Fixed in a 152 mm bore that centres and cools it, this magnet body lifts a steel plate 150 mm across and 12 mm thick over 0.3 mm, against six springs 12.5 mm in diameter that need 30.3 mm of length with the plate down and push 2.6 kN together when it is lifted. It houses a 60 W ring coil, 80.2 mm inside, 111.8 mm outside and 29 mm long, with its lead going out behind, and three rubber buffers of 7.4 × 5.3 mm. From the axis, three M6 bolts pass at 68 mm radius (90°, 210°, 330°) and three 6 × 40 shoulder screws at 65 mm (45°, 165°, 285°) keep the plate captive; a 48 mm hub turns inside its front. Make 400 a year.

Flux must rise easily and fade quickly, so the body is low-carbon S235, turned from bar, with groove, pockets and holes milled.

The bore is 52 mm, clear of the hub. The inner pole between it and the 80 mm groove has 2,900 mm². At 1.5 T it pulls 2.6 kN, and the same flux returning through the outer pole adds about 1.1 kN, so the springs are overcome. The groove is 30 mm deep in a body of 42 mm. The 12 mm left behind the coil carries the flux at 1.44 T.

Six pockets of 13.5 mm, 30 mm deep, stand at 65 mm radius, outside the coil, where they press the plate evenly. Buffers and screws fit between them. Counterbores 3.8 mm deep give the shoulder screws 1.5 mm of free travel. The outside is 151.8 mm: the 0.1 mm gap all round centres the body and passes its heat.

CAD program (FreeCAD, mm):

```python
"""Brake magnet."""

import math
import FreeCAD as App
import Part
from FreeCAD import Vector

THIRDS = (90, 210, 330)
LEAD = 0.5  # lead-in chamfer
SHOULDER_L = 40
CLEAR = {3: 3.4, 4: 4.5, 5: 5.5, 6: 6.6, 8: 9}
POT_IN = 76
BRAKE_R = POT_IN - 0.1  # the pot centres the magnet and takes its 60 W, at a step of 10 K
BRAKE_BOLT_R = 68
BRAKE_BORE = 26
AIR_GAP = 0.3
MAGNET_L = 42
COIL_IN, COIL_OUT, COIL_DEPTH, COIL_LEAD_R = 40, 56, 30, 48  # at 1.5 T the poles pull 3700 N against 2490 N of springs
POCKET_R, POCKET_DEPTH, BUFFER_DEPTH = 65, 30, 5
SPRING_ANGLES, BUFFER_ANGLES = range(0, 360, 60), (30, 150, 270)
BRAKE_SPRING_OUTER = 12.5
PLATE_SCREW_ANGLES, PLATE_SCREW_PLAY = (45, 165, 285), 1.5
UP, DOWN = Vector(0, 0, 1), Vector(0, 0, -1)


def polar(r, angle, z=0):
    return Vector(r * math.cos(math.radians(angle)), r * math.sin(math.radians(angle)), z)


def ring(inner, outer, z0, z1):
    base = Vector(0, 0, z0)
    return Part.makeCylinder(outer, z1 - z0, base).cut(Part.makeCylinder(inner, z1 - z0, base))


def bore(at, along, d, depth):
    return Part.makeCylinder(d / 2, depth, at, along)


MAGNET_FRONT_HOLES = [*[bore(polar(POCKET_R, a), UP, BRAKE_SPRING_OUTER + 1, POCKET_DEPTH) for a in SPRING_ANGLES],
                      *[bore(polar(POCKET_R, a), UP, 8, BUFFER_DEPTH) for a in BUFFER_ANGLES]]
MAGNET_BACK_HOLES = [*[bore(polar(BRAKE_BOLT_R, a, MAGNET_L), DOWN, CLEAR[6], MAGNET_L + 0.5) for a in THIRDS],
                     bore(Vector(COIL_LEAD_R, 0, MAGNET_L), DOWN, CLEAR[6], MAGNET_L - COIL_DEPTH + 1),
                     *[bore(polar(POCKET_R, a, MAGNET_L), DOWN, CLEAR[6], MAGNET_L + 0.5) for a in PLATE_SCREW_ANGLES],
                     *[bore(polar(POCKET_R, a, MAGNET_L), DOWN, 11, MAGNET_L + AIR_GAP - SHOULDER_L + PLATE_SCREW_PLAY) for a in PLATE_SCREW_ANGLES]]

magnet = ring(BRAKE_BORE, BRAKE_R, 0, MAGNET_L)
magnet = magnet.makeChamfer(LEAD, [e for e in magnet.Edges if isinstance(e.Curve, Part.Circle)])
magnet = magnet.cut(ring(COIL_IN, COIL_OUT, 0, COIL_DEPTH))
magnet = magnet.cut(MAGNET_FRONT_HOLES + MAGNET_BACK_HOLES)

result = magnet
Part.show(result)
```
